This piece joins a router's 17.5 kg motor spindle to the output of its tilt reducer, 60 a year. On the reducer's axis, the output has a 60 mm recess 4 mm deep and twelve M5 threads on a 96 mm circle; the spindle's foot is 160 x 116 mm, with holes for M8 at 70 and 45 mm from the axis, a slot for a 6 mm dowel at 70 mm, and a 37.96 mm pilot 4 mm long. A cable sleeve with a 38.06 mm collar enters 13 mm from the reducer's side, the cutter puts 250 N on the tool 450 mm from the axis, the drive can peak at 390 N·m, and each extra millimetre moves the spindle further out.

Both neighbours want to be centred on one axis, so a single 38 mm bore goes right through. The sleeve takes 13 mm of it and the spindle's pilot 4 mm. With a 3 mm spigot on the reducer's side, a 15 mm plate gives 18 mm of bore, just enough for both.

The plate is 160 x 124 mm in 6061. Its spigot is 59.94 mm across, for the 60 mm recess. Twelve M5 screws go in first, with heads sunk 7 mm deep so that the spindle's foot lies flat over them. The drive's peak puts 390 / (12 x 0.048) = 680 N of shear on each, and 250 N at the tool tip about 390 N of pull.

The spindle then screws into four M8 threads, and one dowel fixes its angle.

Two set-ups on a small mill make it. The bore and spigot are cut together, so they share a centre.

The model, in FreeCAD:

```python
"""Spindle carrier."""

import FreeCAD as App
import Part
from FreeCAD import Vector
from math import cos, radians, sin

UP, DOWN = Vector(0, 0, 1), Vector(0, 0, -1)


def pm(*sizes):
    """Each size to both sides of the middle."""
    return [side * size for size in sizes for side in (-1, 1)]


def grid(xs, ys):
    return [Vector(x, y, 0) for x in xs for y in ys]


def ring(d, angles, z=0):
    return [Vector(d / 2 * cos(radians(a)), d / 2 * sin(radians(a)), z) for a in angles]


def shift(points, by):
    return [p + by for p in points]


CLEAR = {3: 3.4, 4: 4.5, 5: 5.5, 6: 6.6, 8: 9, 10: 11, 12: 13.5, 16: 17.5, 20: 22}  # ISO 273
COUNTERBORE = {5: 9.5, 6: 11, 8: 14}
PILOT_PLAY = 0.06
LEAD_IN = 0.5
WAVE_RECESS = 60
WAVE_BORE = 38
OUTPUT_BOLTS = ring(96, range(15, 360, 30))
SPIGOT_H = 3
CARRIER_T = 15
SPINDLE_BOLTS, CARRIER = grid(pm(70), pm(45)), (160, 124)
SPINDLE_DOWEL = Vector(70, 0, 0)


def holes(shape, points, way, d, depth):
    return shape.cut([Part.makeCylinder(d / 2, depth, p, way) for p in points])


def sunk(shape, points, way, d, hole):
    """90 degree countersinks and lead-ins."""
    return shape.cut([Part.makeCone(d / 2, hole / 2, (d - hole) / 2, p, way) for p in points])


def seat(shape, point, way, d, depth):
    """A pilot bore with its lead-in."""
    shape = holes(shape, [point], way, d, depth)
    return sunk(shape, [point], way, d + 2 * LEAD_IN, d)


def output_pilot(shape, thickness, grip):
    """The spigot and sunk screws of a piece that lies on a reducer's output, below z = 0."""
    r = (WAVE_RECESS - PILOT_PLAY) / 2
    spigot = Part.makeCylinder(r, SPIGOT_H - LEAD_IN)
    tip = Part.makeCone(r, r - LEAD_IN, LEAD_IN, Vector(0, 0, SPIGOT_H - LEAD_IN))
    shape = shape.fuse([spigot, tip]).removeSplitter()
    shape = holes(shape, OUTPUT_BOLTS, DOWN, CLEAR[5], thickness)
    return holes(shape, shift(OUTPUT_BOLTS, DOWN * grip), DOWN, COUNTERBORE[5], thickness)


CARRIER_GRIP = 8

length, width = CARRIER
carrier = Part.makeBox(length, width, CARRIER_T, Vector(-length / 2, -width / 2, -CARRIER_T))
carrier = carrier.makeFillet(10, [e for e in carrier.Edges if abs(e.Length - CARRIER_T) < 1e-6])
carrier = output_pilot(carrier, CARRIER_T, CARRIER_GRIP)
# takes the cable sleeve and the spindle's pilot
carrier = seat(carrier, Vector(0, 0, SPIGOT_H), DOWN, WAVE_BORE, SPIGOT_H + CARRIER_T)
carrier = sunk(carrier, [Vector(0, 0, -CARRIER_T)], UP, WAVE_BORE + 2 * LEAD_IN, WAVE_BORE)
carrier = holes(carrier, SPINDLE_BOLTS, DOWN, 8, CARRIER_T)
carrier = holes(carrier, [SPINDLE_DOWEL], DOWN, 6, CARRIER_T)

result = carrier.removeSplitter()
Part.show(result)
```
